Please draw the round lid over the oil ports of a robot's shoulder gear. The ports have their own plugs, so the lid sees no oil pressure; it keeps out dust and splashes and comes off for oil changes. Everything is centred on the shoulder axis. The cheek's outer face is a narrow flat ring, 112 to about 119 mm in diameter. Flush with it inside is a second ring, 68 to 88 mm, with four M3 threads, 8 deep, evenly spaced on a 78 mm circle. A 1 mm rubber gasket covers both rings and is pressed to 0.8. The cheek falls away as a cone outside its flat, and hands and sleeves brush past. 300 a year.

A plain disc is enough, so it is turned from 6061 bar and parted off, and the underside is milled flat for the gasket. The diameter is 120 mm, just enough to cover the cheek's narrow outer ring.

The disc is 6 mm thick where the screws pull, which gives it stiffness to press the gasket out at the rim, some 19 mm beyond the screws. From there the top slopes down to a 2 mm edge over the outer 9 mm, following the way the cheek falls away and leaving little for a sleeve to catch. Hands meet the rim, and a plain turned corner would be sharp, so both its edges are broken by 0.3 mm. That leaves the underside flat out to 119.4 mm, still enough for the cheek's outer ring. Four countersunk M3 holes on the 78 mm circle keep the heads flush. They are all that holds the lid.

The model, in build123d:

```python
"""Shoulder cap."""

import math
from typing import NamedTuple
from build123d import *

LEAN = 30  # degrees; the first screw hole lies at twice this, and the round lid is turned to suit its threads
PITCH = {3: 0.5, 4: 0.7, 5: 0.8, 6: 1, 8: 1.25, 10: 1.5, 16: 1.5}
TAP_DRILL = {3: 2.5, 4: 3.3, 5: 4.2, 6: 5, 8: 6.8, 10: 8.5, 16: 14.5}
CLEARANCE = {3: 3.4, 4: 4.5, 5: 5.5, 6: 6.6, 8: 9, 10: 11, 12: 13.5}
X, Y, Z = Vector(1, 0, 0), Vector(0, 1, 0), Vector(0, 0, 1)


def polar(r, degrees, centre=(0, 0)):
    return centre[0] + r * math.cos(math.radians(degrees)), centre[1] + r * math.sin(math.radians(degrees))


def ring(pcd, count, start=0, centre=(0, 0)):
    return [polar(pcd / 2, start + 360 * k / count, centre) for k in range(count)]


def turned(profile, at=(0, 0, 0), axis=Z, angle=360):
    """A profile of (radius, height) points revolved about an axis; a third number rounds that corner."""
    face = Face(Wire.make_polygon([(p[0], 0, p[1]) for p in profile]))
    for r, h, radius in (p for p in profile if len(p) > 2):
        face = face.fillet_2d(radius, [face.vertices().sort_by_distance((r, 0, h))[0]])
    return Solid.revolve(face, angle, Axis.Z).moved(frame(at, axis))


def frame(at, axis):
    """The place whose z lies along axis; its x stays in the plane of the arm."""
    axis = Vector(axis)
    return Plane(at, x_dir=X if abs(axis.Y) > 0.5 else Y.cross(axis), z_dir=axis).location


def on(plane, spots):
    return [plane.from_local_coords(spot) for spot in spots]


class Holes(NamedTuple):
    """Like holes: their mouths, and the way that points out of the metal."""
    mouths: list
    out: Vector
    kind: str  # "tap", "drill" or "ream"
    d: float
    depth: float  # of the thread, or at full diameter
    through: bool = False
    sink: tuple = ()  # a counterbore (diameter, depth), or a countersink (diameter,)
    clear: float = 0  # how far the counterbore reaches above the mouth
    point: float = 140  # of the drill

    def drilled(self):
        """Diameter and depth of the drill."""
        if self.kind == "tap":
            return TAP_DRILL[self.d], self.depth + (0 if self.through else 3 * PITCH[self.d])
        return (round(self.d - 0.2, 1), self.depth + (0 if self.through else 1)) if self.kind == "ream" else (self.d, self.depth)

    def solids(self):
        d, depth = self.drilled()
        r, above = self.d / 2, self.clear + 0.5
        mouth = [(r, above)]
        if len(self.sink) == 2:
            mouth = [(self.sink[0] / 2, above), (self.sink[0] / 2, -self.sink[1]), (r, -self.sink[1])]
        elif self.sink:
            mouth = [(self.sink[0] / 2, above), (self.sink[0] / 2, 0), (r, r - self.sink[0] / 2)]
        step = [(r, -self.depth), (d / 2, -self.depth)] if depth > self.depth else []
        end = [(r, -depth - 0.2), (0, -depth - 0.2)] if self.through else [*step, (d / 2, -depth), (0, -depth - d / 2 / math.tan(math.radians(self.point / 2)))]
        tool = turned([(0, above), *mouth, *end])
        return [tool.moved(frame(mouth, self.out)) for mouth in self.mouths]

    def seats(self, grip=0):
        """Where the screws' heads bear, grip above the mouths."""
        return [frame(mouth + self.out * grip, self.out) for mouth in self.mouths]

    def threads(self):
        start = self.sink[1] if len(self.sink) == 2 else 0
        return [{"male": False, "d": self.d, "pitch": PITCH[self.d], "from": tuple(m - self.out * start), "to": tuple(m - self.out * self.depth)} for m in self.mouths if self.kind == "tap"]


def cut(*tools):
    """Takes solids, holes and bores out of the part being built."""
    add([solid for tool in tools for solid in tool.solids()], mode=Mode.SUBTRACT)


CAP_R = 60
CAP_T = 6
EDGE_BREAK = 0.3  # of the rim's two edges, which hands meet
CAP_SCREWS = ring(78, 4, 2 * LEAN)
CAP_HOLES = Holes(on(Plane.XY.offset(CAP_T), CAP_SCREWS), Z, "drill", CLEARANCE[3], CAP_T, True, (6.8,))
CAP_PROFILE = [(0, 0), (CAP_R - EDGE_BREAK, 0), (CAP_R, EDGE_BREAK), (CAP_R, CAP_T - 4 - EDGE_BREAK), (CAP_R - EDGE_BREAK, CAP_T - 4 + EDGE_BREAK * 4 / 9),
               (CAP_R - 9, CAP_T), (0, CAP_T)]


def lathe_piece(profile, *holes):
    """A piece revolved from its (radius, z) profile, then drilled."""
    with BuildPart() as piece:
        with BuildSketch(Plane.XZ):
            Polygon(*profile, align=None)
        revolve(axis=Axis.Z)
        if holes:
            cut(*holes)
    return piece.part


result = lathe_piece(CAP_PROFILE, CAP_HOLES)
```
